- Two hinges carry a cabinet door. Their M3 screws pass through 1.5 mm steel sheet, which is too thin to hold them. This part backs the sheet, once in the door and once in the cabinet wall: 1000 a year.
- Datum: the outer face that the sheet folds round from, and the midpoint between the hinges.
- Screws: 8.5 mm from that face, at 136 and 150 mm above and below the midpoint. They reach 4 mm beyond the sheet.
- Room: the fold's inside radius ends 3 mm from the datum face, and the door's flange ends at 16 mm. Along the fold, 370 mm is free.
- Hinge leaves are 25 mm long.
- Load: a 50 N hand pushes the open door against its stop, 360 mm from the hinge pin: 18 N m over both hinges.

The bar must give the screws a thread and keep the hinges from bending the sheet. It is 4 mm S235, laser cut to 12 x 340 mm, then drilled and tapped M3 in a jig. Mild steel welds readily to the sheet.

Four millimetres uses the full reach of the screws, eight turns of thread. One long bar serves both hinges because the sheet is the weak link. Spread evenly over 340 mm, 18 N m bends it at 18000/340 = 53 N mm per mm, or 6 x 53/1.5² = 141 MPa. Over two 25 mm leaves alone it would be 960 MPa, and the sheet would fold. The push is still to be tested.

The holes sit 0.5 mm off the bar's centreline. That puts one edge 5.5 mm from the screws, just where the fold's radius ends, and the other 1 mm inside the door flange's free edge. The same bar fits door and wall.

The model, in CadQuery:

```python
"""Hinge bar. X = 0 is its centreline, 9 mm from the datum face, which lies towards -X; Y = 0 is the midpoint between the hinges; Z = 0 lies against the sheet."""

import cadquery as cq

HINGE_Z = (144, 430)
HINGE_HOLE_Z = 7
BACKING, BACKING_HOLE = (12, 340, 4), -0.5
SIDES = (-1, 1)

DOOR_SCREWS = [(BACKING_HOLE, z - sum(HINGE_Z) / 2 + s * HINGE_HOLE_Z) for z in HINGE_Z for s in SIDES]


def hinge_bar_blank():
    return cq.Workplane("XY").box(*BACKING, centered=(True, True, False)).edges("|Z").fillet(2)


# spreads the hinges' load along the sheet when the door is pushed against its stop
result = hinge_bar_blank().faces(">Z").workplane(origin=(0, 0, 0)).pushPoints(DOOR_SCREWS).hole(3)
```
